- Holds a slanted GNSS mast on the flank of a drone's body.
- Datum on the wall's face: x toward the arm, y up, z out of the wall.
- Wall: M3 threads at (13, 12), (−9, 12) and (−1, −10.5); a 10 mm cable hole at (−2, −1.5).
- Mast: aluminium tube, 8 mm outside and 6 mm inside. Its axis runs through the datum along (0.11, 0.82, 0.56). It begins 9 mm up that axis, with an end cut 30° off square. This cut must set the compass's heading: its long side faces the wall, and the mast's top end, cut parallel to it, keys the compass's seat.
- A 3 mm lead runs from the wall into the mast.
- Load: about 65 g at the top, 100 mm up the axis; 2 N in a 3 g landing.
- Outdoors; 150 a year.

The mast leaves the wall at a compound angle, and its socket needs a slanted floor. Milling that would take several set-ups; a powder print in PA12 takes none, and 150 a year doesn't justify a mould.

A 4.5 mm base joins the three screws in one rounded outline. From it rises a 13 mm boss along the mast's axis. The socket is 8.3 mm wide, which leaves 0.15 mm all round for adhesive, and grips the tube over 14 mm. Its floor is cut at the same 30° as the mast's end, so the tube seats fully in one heading only. A tube turned by 5° stands just 0.2 mm high, so it must be pressed right home while the adhesive sets, or the compass ends up askew.

A 6 mm bore continues the tube's inside down to the cable hole, so the lead stays hidden. The load is small: 2 N at 100 mm gives 0.2 N m, about 1 MPa in the boss. Wall thickness follows printing and handling rather than strength. It also sets where the socket starts: at the brief's 9 mm, the socket's lowest corner, on the wall's side, would come within 0.3 mm of the base's underside, too thin to print reliably in PA12. So the socket starts 10.5 mm up the axis, which leaves 1.1 mm there, and the boss reaches 1.5 mm further to keep its grip. The mast's designer is asked to cut the mast 1.5 mm shorter at its lower end, to 80.5 mm, so that the compass stays in place. The right foot takes the same mast, so its designer is asked to start that socket at 10.5 mm too.

The part in CadQuery (millimetres):

```python
"""Mast foot left."""

from math import cos, hypot, radians, sin, sqrt
import cadquery as cq

CLEAR = {2: 2.4, 3: 3.4, 4: 4.5, 5: 5.5, 6: 6.6}
MAST_D, MAST_WALL = 8, 1
MAST_LEAN = 35
MAST_YAW = 11
MAST_START, MAST_GRIP = 10.5, 14  # the start leaves 1.1 mm under the socket's lowest corner
MAST_MITRE = 30  # both ends are mitred, and the sockets' floors match, which clocks the compass
FOOT_SCREWS, FOOT_T = [(-13, 12), (9, 12), (1, -10.5)], 4.5
GLUE_GAP = 0.15


def lozenge(ring):
    """The outline of a band drawn tight round circles (x, y, radius), taken anticlockwise."""
    lines = []
    for (x0, y0, r0), (x1, y1, r1) in zip(ring, ring[1:] + ring[:1]):
        length = hypot(x1 - x0, y1 - y0)
        way_x, way_y, lean = (x1 - x0) / length, (y1 - y0) / length, (r0 - r1) / length
        across = sqrt(1 - lean ** 2)
        out_x, out_y = way_x * lean + way_y * across, way_y * lean - way_x * across
        lines.append(((x0 + out_x * r0, y0 + out_y * r0), (x1 + out_x * r1, y1 + out_y * r1)))
    outline = cq.Workplane("XY").moveTo(*lines[0][0])
    for (_, end), (start, _) in zip(lines, lines[1:] + lines[:1]):
        outline = outline.lineTo(*end).tangentArcPoint(start, relative=False)
    return outline.close()


def mast(side):
    """A mast's axis, as z, seen from its foot."""
    lean, yaw = radians(MAST_LEAN), radians(MAST_YAW)
    x, y, z = -side * sin(lean) * sin(yaw), cos(lean), sin(lean) * cos(yaw)
    return cq.Plane(origin=(0, 0, 0), xDir=(0, -z, y), normal=(x, y, z))


def mitred(d):
    """The foot end of a mast, with its slanted end."""
    above = cq.Workplane("XY").box(100, 100, 100, centered=(True, True, False))
    return (
        cq.Workplane("XY")
        .circle(d / 2)
        .extrude(2 * MAST_GRIP, both=True)
        .intersect(above.rotate((0, 0, 0), (0, 1, 0), -MAST_MITRE))
    )


side = -1

axis = mast(side)
seat = mitred(MAST_D + 2 * GLUE_GAP).val().moved(cq.Location(axis) * cq.Location((0, 0, MAST_START)))
bore = (
    cq.Workplane(axis)
    .workplane(offset=MAST_START + MAST_GRIP)
    .circle(MAST_D / 2 - MAST_WALL)
    .extrude(-40)
)

screws = [(side * x, y) for x, y in FOOT_SCREWS]
right, left, front = [(x, y, 3.5) for x, y in screws]
middle = (side * 1, -3, 9.5)
plate = lozenge([right, left, middle, front, middle]).extrude(FOOT_T)

foot = (
    cq.Workplane(axis)
    .workplane(offset=-12)
    .circle(MAST_D / 2 + 2.5)
    .extrude(12 + MAST_START + MAST_GRIP)
    .intersect(cq.Workplane("XY").box(100, 100, 100, centered=(True, True, False)))
    .union(plate)
    .cut(cq.Workplane(obj=seat))
    .cut(bore)
    .cut(cq.Workplane("XY").pushPoints(screws).circle(CLEAR[3] / 2).extrude(FOOT_T))
)

result = foot
```
